Two lead-acid batteries stand side by side on a robot's steel deck. Each is 176 mm wide, 410 mm long and 227 mm high, and weighs 36 kg. A strap holds them down, but does not place them.

Design the piece that locates one end of the pair; the same piece goes at the other end. The batteries should stand 10 mm apart, with about 2 mm of play so that they drop in from above. Datum is the middle of the pair, at the batteries' end faces. An upright plate stands 190 mm to one side. In the gap between the batteries an 8 mm tie rod stands 60 mm in from the end.

Braking at 4 m/s² pushes the pair against one end with 290 N. Volume is 600 a year.

The batteries need locating at the foot only, since the strap keeps them down. A flat plate on the deck does that, and one laser-cut outline replaces several welded stops that would each need setting.

It is 6 mm S235, shaped like an E. A 20 mm strip lies across both ends. A 9 mm tongue between the batteries and a 5 mm lip outside each keep them apart and in line. With the 10 mm gap, that leaves 0.5 mm on each side of the tongue, and the lips stand 2 mm outside the batteries, so each battery has 2.5 mm of play in all.

The tie rod sets the tongue's width. The 8 mm rod has only 1 mm on each side, so with a 6 mm tongue, 2 mm from each battery, a battery that slides inward would rub on the rod before it met the tongue. The 9 mm tongue stops it 0.5 mm short of the rod.

The tongue is 30 mm long, well short of the tie rod at 60 mm. The lips are 24 mm long. The whole is 376 mm wide, so it clears the upright plate by 2 mm. It is welded to the deck, where 290 N against the strip is a light load.

CAD program (build123d, mm):

```python
"""Battery kerb. It lies on z = 0; y = 0 is the strip's inner edge, which goes 2 mm outside the batteries' end faces."""

from functools import cache
from build123d import *

BATTERY = (176, 410, 227)
BATTERY_GAP = 10
KERB_T = 6
KERB_PLAY = 2
KERB_TONGUE = 9  # wider than the 8 mm tie rod, so that the batteries meet the tongue first


def outline(*corners):
    """A flat outline through corners (x, y) or (x, y, radius)."""
    with BuildSketch(mode=Mode.PRIVATE) as sketch:
        area = sum(a[0] * b[1] - b[0] * a[1] for a, b in zip(corners, corners[1:] + corners[:1]))
        Polygon(*[c[:2] for c in corners[::1 if area > 0 else -1]], align=None)
        for c in corners:
            if len(c) > 2:
                fillet(sketch.vertices().sort_by_distance((c[0], c[1], 0))[0], c[2])
    return sketch.sketch


@cache
def make_kerb():
    with BuildPart() as part:
        with BuildSketch():
            half, tongue = BATTERY[0] + BATTERY_GAP / 2 + KERB_PLAY, KERB_TONGUE / 2
            right = [(half + 5, -20, 4), (half + 5, 24, 2), (half, 24, 2), (half, 0, 3), (tongue, 0, 3), (tongue, 30, 2)]
            add(outline(*right, *[(-c[0], *c[1:]) for c in right[::-1]]))
        extrude(amount=KERB_T)
    return part.part


result = make_kerb()
```
